- End cap of a dry electronics housing for 4,200 m, 42.4 MPa, proof-tested at 1.25 times that.
- The tube is 180 mm outside and 140 mm in bore for the first 22 mm, with a mouth that flares to 143 mm. Six M6 threads lie on a 168 mm circle in its end.
- Eight threaded ports, 7/16-20 UNF, for connectors whose plugs have 24 mm locking sleeves; their wires go through to the inside.
- Inside, a chassis is held by two M5 screws, 60 mm apart and 2 mm off the middle.
- A leak would destroy the electronics, so one damaged seal between cap and tube may not flood it.
- It must come off on deck after a dive, without prying at the sealing faces.
- Four a year.

The sea does the closing: over a 148.8 mm face seal it presses the cap on with 737 kN, so six M6 screws only hold it on deck.

As a plate on a 72 mm radius, a 30 mm flange alone would bend at about 306 MPa. With the 16 mm spigot behind it the middle is 46 mm thick and bears 130 MPa. The ports raise that; I estimate 385 MPa at a port's mouth, still to be proof-tested. Grade 2 titanium yields at 275 MPa and grade 5 at 828, so it is grade 5, turned and then milled.

There are two seals: an O-ring in the face, and one on the spigot in a groove 7.2 mm wide, with room for a backup ring on each side. The spigot has 0.08 mm of play.

Ports stand in two rows of four at 28 mm pitch, which leaves 4 mm between plug sleeves. They are drilled right through for the wires. Two M6 jacking threads outside the face seal push the cap off.

The part in OpenSCAD (millimetres):

```openscad
// Connector cap.

$fn = 96;

CLEAR_M6 = 6.6;  // clearance hole for M6
PITCH_M5 = 0.8;
FACE_GROOVE_W = 4.7;
FACE_GROOVE_DEPTH = 2.65;
PISTON_GROOVE_W = 7.2;
PISTON_GROOVE_DEPTH = 2.8;
PISTON_GROOVE_Z = 5;
CAP_T = 30;
SPIGOT_L = 16;
SPIGOT_PLAY = 0.08;
LEAD_IN = 1;
RIM_CHAMFER = 0.5;
PORT_D = 11.11;
PORT_CORE = 9.8;
PORT_DEPTH = 16;
HOUSING_D = 180;
HOUSING_SEAL_BORE = 140;
HOUSING_FACE_RING = 148.8;
HOUSING_PCD = 168;
HOUSING_SCREWS = 6;
JACKING_L = 12;
HOUSING_PORTS = [for (x = [-35, 35], y = [-42, -14, 14, 42]) [x, y]];
TRAY_SCREWS = [[2, -30], [2, 30]];
eps = 0.01;

function polar(radius, count, start = 0) =
    [for (k = [0 : count - 1]) radius * [cos(start + 360 * k / count), sin(start + 360 * k / count)]];

HOUSING_HOLES = polar(HOUSING_PCD / 2, HOUSING_SCREWS);
JACKING_HOLES = polar(HOUSING_PCD / 2, 2, 90);

// A blind thread down from the origin, with the rest of its drilled hole and the drill's point.
module tapped_hole(d, depth, core, drilled) {
    rotate_extrude()
        polygon([
            [0, eps], [d / 2, eps], [d / 2, -depth], [core / 2, -depth],
            [core / 2, -drilled], [0, -drilled - core / 2 / tan(59)]
        ]);
}

// Profile of a ring-shaped cut between two diameters, up from z.
module groove(inner, outer, z, width) {
    translate([inner / 2, z])
        square([(outer - inner) / 2, width]);
}

// Flange under z = 0, spigot above it; a face ring, and a piston ring with its backup rings.
module end_cap(outside, seal_bore, face_ring) {
    r = outside / 2;
    spigot_r = (seal_bore - SPIGOT_PLAY) / 2;
    rotate_extrude($fn = 360)
        difference() {
            polygon([
                [0, -CAP_T], [r - LEAD_IN, -CAP_T], [r, -CAP_T + LEAD_IN],
                [r, -RIM_CHAMFER], [r - RIM_CHAMFER, 0], [spigot_r, 0],
                [spigot_r, SPIGOT_L - LEAD_IN], [spigot_r - LEAD_IN, SPIGOT_L], [0, SPIGOT_L]
            ]);
            groove(seal_bore - 2 * PISTON_GROOVE_DEPTH, outside, PISTON_GROOVE_Z, PISTON_GROOVE_W);
            groove(face_ring, face_ring + 2 * FACE_GROOVE_W, -FACE_GROOVE_DEPTH, FACE_GROOVE_DEPTH + eps);
        }
}

module housing_cap(ports) {
    difference() {
        end_cap(HOUSING_D, HOUSING_SEAL_BORE, HOUSING_FACE_RING);
        for (p = HOUSING_HOLES)
            translate([p.x, p.y, -CAP_T - eps])
                cylinder(d = CLEAR_M6, h = CAP_T + 2 * eps);
        // M6: here two of its screws push the cap off, outside the face ring
        for (p = JACKING_HOLES)
            translate([p.x, p.y, -CAP_T - eps]) {
                cylinder(d = 6, h = CAP_T + 2 * eps);
                cylinder(d = CLEAR_M6, h = CAP_T - JACKING_L + eps);
            }
        for (p = ports)
            translate([p.x, p.y, -CAP_T])
                rotate([180, 0, 0])
                    tapped_hole(PORT_D, PORT_DEPTH, PORT_CORE, CAP_T + SPIGOT_L + 1);
    }
}

difference() {
    housing_cap(HOUSING_PORTS);
    for (p = TRAY_SCREWS)
        translate([p.x, p.y, SPIGOT_L])
            tapped_hole(5, 11, 5 - PITCH_M5, 11 + 3 * PITCH_M5);
}
```
